- 10,000 a year, for the last stage inside a toy's small gear motor, which must reduce 3 to 1.
- Datum: the inner end of the output shaft's bush. z runs toward the motor.
- Shaft: shoulder at z = 0.2 mm, then a knurled end 3.2 mm across and 3 mm long.
- Driving pinion: 10 teeth, module 0.5, pressure angle 20°, profile shift +0.3, from z = −0.1 to 3.9. Its axis is 10 mm away.
- The motor's own pinion lies in line with the shaft and starts at z = 3.9. Nothing may touch it.
- Torque up to 10 mN m at about 180 rpm, greased once, 5 to 60 °C.
- The wheel also keeps the shaft from sliding out of the bush.

Three to one from 10 teeth needs 30, and (10 + 30) × 0.5/2 gives exactly the 10 mm between the axes. The pinion's shift of +0.3 must therefore be matched by −0.3 here, which puts the tip radius at 7.85 mm.

The wheel is 3 mm wide, as long as the shaft's knurled end. It fills z = 0.2 to 3.2 mm, so it stops the shaft at the bush and stays 0.7 mm clear of the motor's pinion.

At 10 mN m the teeth carry 10/7.5 = 1.3 N. With a form factor of about 0.3 the root stress is 1.3/(3 × 0.5 × 0.3) = 3 MPa, little for acetal. That allows a plain moulded disc without web or boss. The 3.12 mm bore is pressed on the knurl with 0.08 mm of interference, so no key or flat is needed.

The part in CadQuery (millimetres):

```python
"""Output wheel. Its face toward the bush lies on z = 0 here, which is z = 0.2 from the brief's datum."""

from math import acos, cos, degrees, pi, radians, sin, tan
import cadquery as cq

PRESSURE_ANGLE = 20
PRESS = 0.08  # interference of a knurl or bush in plastic
FINE_MODULE = 0.5
WHEEL_TEETH = 30
FINE_SHIFT = 0.3
FINE_BACKLASH = 0.12
OUTPUT_WHEEL_W = 3
SHAFT_END_D = 3.2


def polar(radius, angle, centre=(0, 0)):
    return centre[0] + radius * cos(radians(angle)), centre[1] + radius * sin(radians(angle))


def toothed(module, teeth, backlash, shift=0.0, addendum=1.0, dedendum=1.25):
    """An involute spur gear's outline, with a tooth on +x."""
    pitch_r, angle = module * teeth / 2, radians(PRESSURE_ANGLE)
    base, tip, root = pitch_r * cos(angle), pitch_r + module * (addendum + shift), pitch_r - module * (dedendum - shift)
    thickness = module * (pi / 2 + 2 * shift * tan(angle)) - backlash / 2

    def flank(radius, way, turn=0):
        roll = acos(min(base / radius, 1))
        return polar(radius, turn + way * degrees(thickness / 2 / pitch_r + tan(angle) - angle - tan(roll) + roll))

    foot = base if base > root + 0.2 * module else root
    middle = (foot + tip) / 2
    outline = cq.Workplane("XY").moveTo(*flank(root, -1))
    for tooth in range(teeth):
        turn = tooth * 360 / teeth
        if foot > root:
            outline = outline.lineTo(*flank(foot, -1, turn))
        outline = (
            outline.threePointArc(flank(middle, -1, turn), flank(tip, -1, turn))
            .lineTo(*flank(tip, 1, turn))
            .threePointArc(flank(middle, 1, turn), flank(foot, 1, turn))
        )
        if foot > root:
            outline = outline.lineTo(*flank(root, 1, turn))
        outline = outline.lineTo(*flank(root, -1, turn + 360 / teeth))
    return outline.close()


def wheel_teeth():
    return toothed(FINE_MODULE, WHEEL_TEETH, FINE_BACKLASH, -FINE_SHIFT)


wheel = wheel_teeth().extrude(OUTPUT_WHEEL_W).faces(">Z").workplane(origin=(0, 0, 0)).hole(SHAFT_END_D - PRESS)

result = wheel
```
